Above the roof of a bench instrument stands a frame for flow meters and a touch screen, and this part is its backbone. It stands in two sockets, 282 mm apart between centres, each with a bore of 10.2 mm and 28 mm deep, where an M4 set screw bears on it 20 mm above the roof. Two cross rails and a plate, all 272 mm wide, are welded between its uprights; the plate reaches from 228 to at least 325 mm above the roof. A user may push the screen's top edge with 30 N, 472 mm above the roof. It is wiped with ethanol, and 300 are made each year.

Bending from the push on the screen sizes this part. I use solid 304 rod, 10 mm in diameter, bent twice into an upside-down U. Above the sockets the lever is 444 mm, so each leg sees 15 N x 444 mm = 6.7 N m. Over a section modulus of 98 mm³ that is 68 MPa, well below the yield of 304. The legs let the screen's edge give about 4 mm, which a user will notice but which does no harm.

Solid rod also stands the pressure of the set screw, where a thin tube would dent.

The legs are 282 mm apart, which leaves exactly 272 mm between them for rails and plate. The top bar's centre lies 285 mm above the roof, behind the plate, so the plate can be welded to it as well. Both bends have a centre radius of 30 mm, three times the rod, and 222 mm of straight bar lies between them for the bender's clamp.

CAD program (OpenSCAD, mm):

```openscad
// Hoop. Heights are measured from the bench; the roof, where the legs end, lies at TOWER_Z.

$fn = 96;

TOWER_Z = 460;
HOOP_X = 141;
HOOP_Z = 745;
HOOP_R = 30;
HOOP_D = 10;

// Each station is [x, z, a]: the centre that the section turns about, and its angle.
module piped(stations, bend_r, d) {
    n = $fn;
    last = len(stations) - 1;
    points = [
        for (s = stations, j = [0 : n - 1])
            let (t = 360 * j / n, r = bend_r + d / 2 * cos(t))
                [s[0] - r * cos(s[2]), d / 2 * sin(t), s[1] + r * sin(s[2])]
    ];
    sides = [
        for (i = [0 : last - 1], j = [0 : n - 1])
            let (k = (j + 1) % n)
                [i * n + j, i * n + k, (i + 1) * n + k, (i + 1) * n + j]
    ];
    ends = [
        [for (j = [n - 1 : -1 : 0]) j],
        [for (j = [0 : n - 1]) last * n + j]
    ];
    polyhedron(points, concat(sides, ends), convexity = 4);
}

bend_x = HOOP_X - HOOP_R;
bend_z = HOOP_Z - HOOP_R;
steps = $fn / 4;

path = concat(
    [[-bend_x, TOWER_Z, 0]],
    [for (i = [0 : steps]) [-bend_x, bend_z, 90 * i / steps]],
    [for (i = [0 : steps]) [bend_x, bend_z, 90 + 90 * i / steps]],
    [[bend_x, TOWER_Z, 180]]
);

piped(path, HOOP_R, HOOP_D);
```
